- This plate carries the battery and power board in the nose of a survey aircraft, and is the bottom of its spar box.
- Datum: x forward from the end of the tail cone, y from the centreline.
- Foam shells: side slots 3.4 mm high, reaching y = ±66.4 back to x = 748 and narrowing from x = 930 to ±48.4 at x = 1008. Forward of x = 861 foam also supports it from below, except in two strap troughs at x = 908 and 970.
- Battery: 2 kg, 74 mm wide, from x = 865.5 forward; 59 N at 3 g. Two straps, 20 mm wide, pass down beside it.
- Battery stop: 3 mm plate, rear face at x = 855.5, three 16 mm tabs at y = 0 and ±32.
- Spar frames: 3 mm plates, rear faces at x = 752 and 775, tabs from y = ±52 to ±61.
- Power board: four M3 screws at x = 781 and 847, y = ±40.
- Dry; as light as possible. 2,000 a year.

Tabbed plates have to be located and glued here, and the load is modest because foam carries the battery's end. Birch plywood, 3 mm thick, glues well and fits the slots with 0.4 mm to spare. A laser cuts every opening in one setting without tooling.

The outline follows the shells' slots, with 3 mm corner radii. Mortises are 0.15 mm larger than the tabs. The strap slots are 24 × 4 mm at y = ±38.5, just outside the battery's sides, so that the straps pull straight down.

Material between the fixings does little. One 82 × 62 mm window under the board and six of 36 × 20 mm under the battery save about 19 g. The strips left between the six are 8 and 10 mm wide. The large window stops 5 mm short of the battery stop's mortises.

The model, in CadQuery:

```python
"""Battery floor."""

import cadquery as cq

PLY = 3  # birch plywood
M3_HOLE = 3.4
FLOOR_PLAN = [(748, 66), (930, 66), (1008, 48)]
FRAME_X = (752, 775)
FRAME_TENON = (52, 61)
TENON_L, MORTISE = 16, PLY + 0.15
FLOOR_WINDOW, FLOOR_WINDOW_X, FLOOR_WINDOW_PITCH, BOARD_WINDOW = (36, 20), 932, (46, 28), (82, 62)
STRAP_X = (908, 970)
STRAP_W = 20
STRAP_SLOT = 4
STRAP_Y = 38.5
STOP_X = 855.5
STOP_TENONS = (-32, 0, 32)
BOARD_X = 814
BOARD_HOLES = (66, 80)


def symmetric(plan):
    return [*plan, *((x, -y) for x, y in reversed(plan))]


BOARD_POSTS = [(BOARD_X + i * BOARD_HOLES[0] / 2, k * BOARD_HOLES[1] / 2) for i in (-1, 1) for k in (-1, 1)]

board_window = (
    cq.Workplane("XY", origin=(BOARD_X - 5, 0, 0))
    .rect(*BOARD_WINDOW)
    .extrude(PLY)
    .edges("|Z")
    .fillet(8)
)
floor_windows = (
    cq.Workplane("XY", origin=(FLOOR_WINDOW_X, 0, 0))
    .rarray(*FLOOR_WINDOW_PITCH, 3, 2)
    .rect(*FLOOR_WINDOW)
    .extrude(PLY)
    .edges("|Z")
    .fillet(5)
)

floor = (
    cq.Workplane("XY")
    .polyline(symmetric(FLOOR_PLAN))
    .close()
    .extrude(PLY)
    .edges("|Z")
    .fillet(3)
    .faces(">Z")
    .workplane(origin=(0, 0, 0))
    .pushPoints([(x, k * STRAP_Y) for x in STRAP_X for k in (-1, 1)])
    .slot2D(STRAP_W + 4, STRAP_SLOT)
    .cutThruAll()
    .pushPoints([(STOP_X + PLY / 2, y) for y in STOP_TENONS])
    .rect(MORTISE, TENON_L + 0.15)
    .cutThruAll()
    .pushPoints([(x + PLY / 2, k * sum(FRAME_TENON) / 2) for x in FRAME_X for k in (-1, 1)])
    .rect(MORTISE, FRAME_TENON[1] - FRAME_TENON[0] + 0.15)
    .cutThruAll()
    .pushPoints(BOARD_POSTS)
    .hole(M3_HOLE)
    .cut(board_window)
    .cut(floor_windows)
)

result = floor
```
